A spraying drone's battery rests in a well on top of its plastic tank and is changed after every flight, in gloves. Design the tray under it.

Datum: the pack's middle.

- Pack: 250 × 126 × 92 mm, 4.2 kg, on 2 mm rubber pads under its two end housings. Between these, over the middle 126 mm of its length, it is 4 mm slimmer on every side. 2 mm rubber also lines whatever stops its ends.
- Tank: four M4 inserts at (±50, ±42) mm with 10 mm faces, which stand 4 mm over the well's floor. Their places scatter by up to 1 mm.
- Well: walls 84 mm to each side and 146 mm away at one end; the other end is open, and the pack leaves there. Only 20 mm are free above the pack.
- Two 25 mm straps at x = ±93 pass under the tray and up both flanks of the pack.
- Load: 152 N downward at full thrust; 41 N endwise if the machine is tipped on end.
- The pack needs air from below. Spray, rinse water. 2,000 a year.

The tray is one piece of 1.5 mm 5052 sheet, laser-cut to 246 × 148 mm with a tab at each end, which is bent up. This alloy bends without cracking and, anodised, stands the spray.

A lip at each end stops the pack. With the rubber on, 251 mm remain for a 250 mm pack. The lips are 11 mm high, so the pack has to rise only about 8 mm to slide out, well within the 20 mm above it. They are 100 mm wide, and 41 N at 8 mm over the bend gives 9 MPa. Their outer top edges are chamfered for the hands.

The screw holes are 6 mm under wide washers, which lets M4 screws follow the inserts' 1 mm of scatter. With 1.6 mm washers and 2.2 mm button heads they stand 3.8 mm over the sheet, 2.2 mm clear of the pack's slimmer middle. Slots of 29 × 4 mm, tight against the pack's flanks, lead the straps up. Ten slanted slots, 68 × 13 mm, let air to the pack and water out, with 7 mm of metal between them.

The model, in FreeCAD:

```python
"""Battery tray. The pack's middle lies over the origin; z = 0 is the tray's underside, 49.5 mm below that middle."""

import math

import FreeCAD as App
import Part
from FreeCAD import Vector

CORNERS = [(1, 1), (-1, 1), (-1, -1), (1, -1)]
EDGE_BREAK = 0.5
TRAY, TRAY_T, TRAY_BOLTS = (246, 148), 1.5, [(sx * 50, sy * 42) for sx, sy in CORNERS]
TRAY_HOLE = 6
TRAY_SLOT, TRAY_SLOTS, TRAY_SLOT_PITCH, TRAY_SLOT_ANGLE = (68, 13), 10, 22, 65
TRAY_LIP_X, TRAY_LIP_W, TRAY_LIP_H = 127.5, 100, 11  # a lip at each end stops the pack
STRAP_W, STRAP_T, STRAP_X = 25, 1.5, 93
BATTERY = (250, 126, 92)
STRAP_Y = BATTERY[1] / 2


def slot(length, width, x, y, angle=0):
    """A cutter for a slot of this overall length through the tray, centred on x, y."""
    r = width / 2
    a = length / 2 - r
    outline = Part.Wire([
        Part.LineSegment(Vector(-a, -r, 0), Vector(a, -r, 0)).toShape(),
        Part.Arc(Vector(a, -r, 0), Vector(a + r, 0, 0), Vector(a, r, 0)).toShape(),
        Part.LineSegment(Vector(a, r, 0), Vector(-a, r, 0)).toShape(),
        Part.Arc(Vector(-a, r, 0), Vector(-a - r, 0, 0), Vector(-a, -r, 0)).toShape(),
    ])
    cutter = Part.Face(outline).extrude(Vector(0, 0, TRAY_T + 2))
    cutter.Placement = App.Placement(Vector(x, y, -1), App.Rotation(Vector(0, 0, 1), angle))
    return cutter


def tray_flat(tab_end):
    """The tray's flat plate, with the tabs of its lips reaching so far."""
    flat = Part.makeBox(*TRAY, TRAY_T, Vector(-TRAY[0] / 2, -TRAY[1] / 2, 0))
    flat = flat.makeFillet(12, [e for e in flat.Edges if abs(e.CenterOfMass.z - TRAY_T / 2) < 1e-4])
    tabs = Part.makeBox(2 * tab_end, TRAY_LIP_W, TRAY_T, Vector(-tab_end, -TRAY_LIP_W / 2, 0))
    flat = flat.fuse(tabs).removeSplitter()
    cutters = [Part.makeCylinder(TRAY_HOLE / 2, TRAY_T + 2, Vector(x, y, -1)) for x, y in TRAY_BOLTS]
    cutters += [slot(STRAP_W + 4, 4, sx * STRAP_X, sy * (STRAP_Y + STRAP_T / 2)) for sx, sy in CORNERS]
    for i in range(TRAY_SLOTS):  # slanted slots cool the pack
        x = (i - (TRAY_SLOTS - 1) / 2) * TRAY_SLOT_PITCH
        cutters.append(slot(*TRAY_SLOT, x, 0, TRAY_SLOT_ANGLE))
    return flat.cut(cutters)


start = TRAY_LIP_X - TRAY_T  # of the bend, whose inner radius is one thickness
outer_x = TRAY_LIP_X + TRAY_T
bend_z = 2 * TRAY_T
c = math.sqrt(0.5)


def lip_point(x, z):
    """A point of the lip's profile, which lies at the lip's -y end."""
    return Vector(x, -TRAY_LIP_W / 2, z)


profile = Part.Wire([
    Part.Arc(
        lip_point(start, 0),
        lip_point(start + 2 * TRAY_T * c, bend_z - 2 * TRAY_T * c),
        lip_point(outer_x, bend_z),
    ).toShape(),
    Part.LineSegment(lip_point(outer_x, bend_z), lip_point(outer_x, TRAY_LIP_H)).toShape(),
    Part.LineSegment(lip_point(outer_x, TRAY_LIP_H), lip_point(TRAY_LIP_X, TRAY_LIP_H)).toShape(),
    Part.LineSegment(lip_point(TRAY_LIP_X, TRAY_LIP_H), lip_point(TRAY_LIP_X, bend_z)).toShape(),
    Part.Arc(
        lip_point(TRAY_LIP_X, bend_z),
        lip_point(start + TRAY_T * c, bend_z - TRAY_T * c),
        lip_point(start, TRAY_T),
    ).toShape(),
    Part.LineSegment(lip_point(start, TRAY_T), lip_point(start, 0)).toShape(),
])
lip = Part.Face(profile).extrude(Vector(0, TRAY_LIP_W, 0))

tray = tray_flat(start).multiFuse([lip, lip.mirror(Vector(0, 0, 0), Vector(1, 0, 0))]).removeSplitter()
tops = [
    e for e in tray.Edges
    if abs(e.CenterOfMass.z - TRAY_LIP_H) < 1e-4 and abs(abs(e.CenterOfMass.x) - outer_x) < 1e-4
]
tray = tray.makeChamfer(EDGE_BREAK, tops)  # where a hand lifts the pack over them

result = tray
Part.show(result)
```
